Two identical pieces, joined face to face at the wheel's middle plane, make one closed wheel for a pool robot; this is one of them. The axle is a plain 9.2 mm pin, 24 mm above the floor. Fork arms stand 7.7 mm from the middle plane on both sides, except that on some wheels a spacer 15 mm across bears on one side of the hub instead.

The wheel rolls on tile at up to 120 rpm, is steered by up to 30°, and takes 50 N when the robot is set down. It works in chlorinated water without grease. At four wheels a robot, 400,000 pieces are needed a year.

At 400,000 a year, one mould for both sides of the wheel is worth some care. Each ABS half has two pegs and two sockets on a 13 mm radius, a quarter turn apart. Turned over, a second half finds its pegs opposite the sockets, and the two are welded rim to rim. A flat rim would give the ultrasonic weld no edge to melt, and a ridge all round would meet the other half's ridge. So a ridge 0.4 mm high and 0.8 mm wide runs along the middle of the rim in the two quarters that hold the pegs, and meets flat rim on the other half. Its ends stop 0.2 mm short, so that the pegs' play doesn't bring ridge onto ridge. Melted and spread over the 2 mm rim, it leaves a film of some 0.08 mm between the halves.

The wheel is 48 mm across, twice the axle's height, and 14 mm wide, which leaves 0.7 mm to a fork arm. The tread is rounded with a 6.5 mm radius, so a steered wheel has no sharp edge to scrub on the tile.

The skin is 2 mm thick. A hub tube, 13.4 mm outside, reaches the middle plane. Its bore is 9.5 mm at the wheel's face and, with its draft, 9.65 mm at the middle plane, so the joined hub carries the load near its two ends, some 13 mm apart. There it runs on the pin with 0.3 mm of play, and a small chamfer leads the pin in. All features draw along the axle, so the mould needs no side cores.

CAD program (CadQuery, mm):

```python
"""Wheel half. Two are welded rim to rim; the pegs of each go into the sockets of the other."""

import math
import cadquery as cq


def polar(radius, angle, centre=(0, 0)):
    return centre[0] + radius * math.cos(math.radians(angle)), centre[1] + radius * math.sin(math.radians(angle))


DRAFT = 1.0
RIB_DRAFT = 0.6
WHEEL_D, WHEEL_W, WHEEL_WALL, TREAD_R = 48, 14, 2, 6.5
AXLE_D = 9.2
RIDGE_AT, RIDGE_H = (WHEEL_D - WHEEL_WALL) / 2, 0.4  # radius and height of the ridge for the weld


def lean(height, angle=DRAFT):
    """How far a drafted face moves sideways over that height."""
    return height * math.tan(math.radians(angle))


def post(d, root, tip, angle=RIB_DRAFT, at=(0, 0)):
    """A round boss or core pin from z = root to z = tip, where it is d across."""
    height = abs(tip - root)
    return cq.Workplane(
        obj=cq.Solid.makeCone(
            d / 2 + lean(height, angle), d / 2, height, cq.Vector(at[0], at[1], root), cq.Vector(0, 0, tip - root)
        )
    )


def wheel_body(t):
    """Half a wheel as a solid, t under its skin; the axle runs along Z."""
    centre = (WHEEL_D / 2 - TREAD_R, WHEEL_W / 2 - TREAD_R)
    start, middle, end = (polar(TREAD_R - t, a, centre) for a in (3, 45, 90))
    return (
        cq.Workplane("XZ")
        .moveTo(0, 0)
        .lineTo(start[0] + 0.04, 0)
        .lineTo(*start)
        .threePointArc(middle, end)
        .lineTo(0, WHEEL_W / 2 - t)
        .close()
        .revolve(360, (0, 0), (0, 1))
    )


half = (
    wheel_body(0)
    .cut(wheel_body(WHEEL_WALL))
    .union(post(AXLE_D + 4.2, WHEEL_W / 2 - 1, 0))
    .cut(post(AXLE_D + 0.3, 0, WHEEL_W / 2))
    .cut(post(AXLE_D + 0.25, WHEEL_W / 2, WHEEL_W / 2 - 0.5, 40))
)
for angle in (45, 225):
    half = half.union(post(2, WHEEL_W / 2 - 1, -2.5, at=polar(13, angle)))
for angle in (135, 315):
    half = half.union(post(4.6, WHEEL_W / 2 - 1, 0, at=polar(13, angle)))
    half = half.cut(post(2.2, -1, WHEEL_W / 2 - WHEEL_WALL, at=polar(13, angle)))

# the ridge melts in the weld; it runs along the pegs' two quarters, where the other half's rim is flat
root = RIDGE_H + 0.1
ridge = (
    cq.Workplane("XZ")
    .polyline([(RIDGE_AT, -RIDGE_H), (RIDGE_AT + root, 0.1), (RIDGE_AT - root, 0.1)])
    .close()
    .revolve(360, (0, 0), (0, 1))
    .intersect(cq.Workplane("XY").box(30, 30, 2, centered=False).translate((0.2, 0.2, -1)))
)
half = half.union(ridge).union(ridge.rotate((0, 0, 0), (0, 0, 1), 180))

result = half
```
